- Holds a webcam's lens square over its image sensor and lets it screw in and out for focus.
- Datum: the circuit board's front face, on the lens axis.
- Lens: M12 x 0.5, thread 9 mm long, with a 15 mm head whose back is 14.5 mm above the board in mid-travel. It moves 0.5 mm each way and must be stopped inward.
- Sensor: up to 10 x 10 mm, centred. No stray light or dust may reach it from the sides.
- Board: 1.2 mm thick, with 2.2 mm holes at x = ±10 for 2 x 6 thread-forming screws from behind. Supports behind the board lie at x = ±6.95, 11 mm long.
- A focus ring, 15.2 mm in bore, comes down to 12.6 mm above the board.
- Load: 30 N pushed in along the axis.
- 200,000 a year, indoors.

The sensor needs a dark, closed box and the lens a true thread, so one opaque black PC moulding does both. The bore is moulded undersize, then drilled and tapped.

- The base is 15.2 mm square with 1.3 mm walls that stand on the board all round the sensor. Two of them fall at x = ±6.95, over the supports, so a 30 N push goes straight through the board.
- A round barrel rises to 14 mm, where the lens head lands after 0.5 mm of inward travel. It is 14.4 mm across at the top, inside the ring's bore.
- The thread runs from the top down to 4.7 mm. At full outward travel 8 mm, or 16 turns, is still engaged, which keeps the lens from rocking.
- Two lugs, 6 mm high, take the screws. The pilot holes run right through. Each screw enters by 4.8 mm; its last 1.6 mm is a tapered point, so 3.2 mm bites with full thread.

The model, in FreeCAD:

```python
"""Lens holder."""

import math

import FreeCAD as App
import Part
from FreeCAD import Vector

HOLDER_HOLES = [(-10, 0), (10, 0)]
PILOT_PC = 1.7
BOSS_D = 4.4
HOLDER_W, HOLDER_BASE, HOLDER_H, HOLDER_WALL = 15.2, 6, 14, 1.3
LENS_THREAD = 12
TAPER = 1


def pilot(depth, d):
    """A cored hole for a thread-forming screw, up from z = 0."""
    r = d / 2 + 0.03
    return Part.makeCone(r, r - 0.01 * depth, depth)


def outline(centres, radius, z):
    """Equal arcs about the centres, counter-clockwise, joined by tangent lines."""
    sweep = 360 / len(centres)
    arcs = []
    for i, (x, y) in enumerate(centres):
        end = 90 + i * sweep
        arcs.append(
            Part.makeCircle(radius, Vector(x, y, z), Vector(0, 0, 1), end - sweep, end)
        )
    edges = []
    for arc, following in zip(arcs, arcs[1:] + arcs[:1]):
        start = arc.valueAt(arc.LastParameter)
        end = following.valueAt(following.FirstParameter)
        edges += [arc, Part.LineSegment(start, end).toShape()]
    return Part.Wire(edges)


def tapered(centres, radius, height):
    """A drafted block up from z = 0, narrowing towards the top."""
    top_radius = radius - height * math.tan(math.radians(TAPER))
    return Part.makeLoft(
        [outline(centres, radius, 0), outline(centres, top_radius, height)], True, True
    )


def rounded_square(width, radius, height):
    c = width / 2 - radius
    return tapered([(c, c), (-c, c), (-c, -c), (c, -c)], radius, height)


base = rounded_square(HOLDER_W, 1.5, HOLDER_BASE)
bosses = tapered([HOLDER_HOLES[1], HOLDER_HOLES[0]], BOSS_D / 2, HOLDER_BASE)
barrel = Part.makeCone(
    LENS_THREAD / 2 + HOLDER_WALL + 0.1,
    LENS_THREAD / 2 + HOLDER_WALL - 0.1,
    HOLDER_H - HOLDER_BASE,
    Vector(0, 0, HOLDER_BASE),
)
pocket = rounded_square(HOLDER_W - 2 * HOLDER_WALL, 0.6, HOLDER_BASE - HOLDER_WALL)
bore = Part.makeCylinder(LENS_THREAD / 2, HOLDER_H)

result = base.fuse(bosses).fuse(barrel).cut(pocket).cut(bore)

screw_hole = pilot(HOLDER_BASE, PILOT_PC)
for x, y in HOLDER_HOLES:
    result = result.cut(screw_hole.translated(Vector(x, y, 0)))

result = result.removeSplitter()
Part.show(result)
```
